- Backs the lower run of a toothed track belt, so that the belt cannot sag upward over a bump.
- Datum: the middle of a row of four steel posts, 20 mm in diameter, at -150, -50, 50 and 150 mm.
- The posts cross a space 57 mm wide between two walls.
- Belt: tooth tips 27.6 mm below the posts' axes. A guide rib, 13 mm wide, stands 3 mm above the tips, 1.5 mm outboard of the space's middle.
- Belt wheels of 137.2 mm diameter turn at both ends, their axes 235 mm from the middle and 36 mm above the posts.
- Load: half the crawler's weight, 375 N, while the belt runs at 0.38 m/s.
- Water with grit, 10 to 40 °C. 80 a year.

The belt slides on this piece, wet and gritty, so I choose polyethylene: it slips well and spares the belt's teeth. It is milled from plate.

The sole lies 27.4 mm below the posts, 0.2 mm clear of the teeth, so it bears only over a bump. A groove 14 mm wide and 4 mm deep clears the guide rib. The block is 56 mm thick, with 0.5 mm to each wall, and so needs no fastener of its own: it hangs on the posts.

Its length of 332 mm leaves about 6.5 mm to each wheel at the rounded upper corners. The corners have a 12 mm radius, to lead the belt in.

Polyethylene grows: 200 mm x 0.00018 x 30 K = 1.1 mm. Only the hole at -50 mm fits closely, at 20.2 mm. The other three are slots with 2 mm of extra length.

CAD program (CadQuery, mm):

```python
"""Slide rail. It hangs on the four standoffs, and over a bump it bears on the teeth of the lower run."""

import cadquery as cq

SHEET = 3
WALL_IN = 222
WALL_OUT = WALL_IN + SHEET
STANDOFF_D = 20
STANDOFF = 57
AXLE_Z = 86
TRACK_IN, TRACK_WIDE = 230, 50
TRACK_Y = TRACK_IN + TRACK_WIDE / 2
WHEEL_D = 137.2
BELT_TOOTH = 5
GUIDE_WIDE = 13
GUIDE_HIGH = 8
RAIL_GROOVE, RAIL_GROOVE_DEEP = TRACK_Y - WALL_OUT - STANDOFF / 2, GUIDE_HIGH - BELT_TOOTH + 1
STRIP_Z = 50
STRIP_LONG = 336
STRIP_SCREWS = (-150, -50, 50, 150)


sole, half = AXLE_Z - WHEEL_D / 2 + BELT_TOOTH + 0.2 - STRIP_Z, STRIP_LONG / 2 - 2

rail = (
    cq.Workplane("XY")
    .center(0, (sole + 16) / 2)
    .rect(2 * half, 16 - sole)
    .extrude(STANDOFF / 2 - 0.5, both=True)
    .edges("|Z")
    .fillet(12)
)
groove = (
    cq.Workplane("XY")
    .box(2 * half, 2 * RAIL_GROOVE_DEEP, GUIDE_WIDE + 1)
    .translate((0, sole, RAIL_GROOVE))
)
holes = (
    cq.Workplane("XY")
    .pushPoints([(STRIP_SCREWS[1], 0)])
    .circle(STANDOFF_D / 2 + 0.1)
    .pushPoints([(x, 0) for x in STRIP_SCREWS if x != STRIP_SCREWS[1]])
    .slot2D(2 + STANDOFF_D + 0.4, STANDOFF_D + 0.4)  # room to grow with heat
    .extrude(STANDOFF, both=True)
)

result = rail.cut(groove).cut(holes)
```
